A spraying drone stands on upright legs, and this part ties two of them together so that a sideways landing doesn't spread or rack them.

Datum: the midpoint between its two fixing screws.
- Legs: round, 16 mm across, upright, with axes 125 mm to each side. The part lies against their outer faces.
- One M3 screw through each leg's axis, level and square to the part.
- Each leg stays straight for only 9 mm below the screw before it bends away; above, 10 mm is free, up to the end of another brace that runs fore and aft.
- Load: 200 N along the part, push or pull, when one foot catches the ground.
- Yearly need: 400.
- It is exposed to rain, mud and farm chemicals, and every gram is carried in flight.

Push is the harder case, since a thin flat strip would buckle. A 10 x 1 mm tube has 290 mm⁴, and over 250 mm it buckles only at about π² × 70,000 × 290 / 250² = 3.2 kN.

A round tube sits badly against a round leg, so both ends are pressed flat. This gives a tongue 2 mm thick and 15 mm wide with a 3.4 mm hole, and needs no separate end fittings. The tongue reaches 7.6 mm below the screw, inside the 9 mm of straight leg. Past the hole it has 23 mm² left, which 200 N loads to 9 MPa.

The tube is 6061 in the T4 temper, because its wall is folded double at the edges of the flat, where the harder T6 would tend to crack.

The pressed ends close the tube. A 2 mm hole 36 mm from each end lets the anodising bath run out, and later any rain that gets in. Both holes go through the lower wall only. If they lay level like the screws, rain would stand 3 mm deep in the bore, some 4 g of it. The brace fits either way up, so it has to be screwed on with these holes below.

The model, in CadQuery:

```python
"""Cross brace, drawn lying flat: y runs up along the legs and z along the screws."""

import math
import cadquery as cq

M3_CLEAR = 3.4
LEG_X = 125
BRACE_D, BRACE_WALL, BRACE_FLAT, BRACE_EYE = 10, 1, 18, 9
BRACE_DRAIN_D, BRACE_DRAIN_AT = 2, 36  # lets the anodising bath and rain out; fit the brace with these holes below


def brace_section(x, wide, high):
    """A tube's outline across x: round, or pressed to a slot."""
    if wide == high:
        # the circle's seam lies at 225 degrees, which sets how the loft's faces are divided
        plane = cq.Plane(origin=(x, 0, 0), xDir=(0, -1, -1), normal=(1, 0, 0))
        return cq.Workplane(plane).circle(wide / 2).val()
    u, v = (wide - high) / 2, high / 2
    return (
        cq.Workplane("YZ", origin=(x, 0, 0))
        .moveTo(u, -v)
        .threePointArc((wide / 2, 0), (u, v))
        .lineTo(-u, v)
        .threePointArc((-wide / 2, 0), (-u, -v))
        .close()
        .val()
    )


def brace_loft(rows):
    """A solid through the sections in rows, mirrored to both ends."""
    sections = [brace_section(-x, w, h) for x, w, h in rows[::-1]] + [brace_section(*row) for row in rows]
    return cq.Workplane(obj=cq.Solid.makeLoft(sections, True))


span = 2 * LEG_X

end, wide, bore = span / 2 + BRACE_EYE, math.pi * (BRACE_D - BRACE_WALL) / 2 + BRACE_WALL, BRACE_D - 2 * BRACE_WALL
flat = end - BRACE_FLAT
full = flat - 1.2 * BRACE_D
outside = [(full, BRACE_D, BRACE_D), (flat, wide, 2 * BRACE_WALL), (end, wide, 2 * BRACE_WALL)]
inside = [(full, bore, bore), (flat - 0.3, wide - 2 * BRACE_WALL - 0.2, 0.2)]

screws = (
    cq.Workplane("XY")
    .pushPoints([(-span / 2, 0), (span / 2, 0)])
    .circle(M3_CLEAR / 2)
    .extrude(BRACE_D, both=True)
)
drains = (
    cq.Workplane("XZ")  # its z runs down, through the lower wall only
    .pushPoints([(BRACE_DRAIN_AT - end, 0), (end - BRACE_DRAIN_AT, 0)])
    .circle(BRACE_DRAIN_D / 2)
    .extrude(BRACE_D)
)

result = brace_loft(outside).cut(brace_loft(inside)).cut(screws).cut(drains)
```
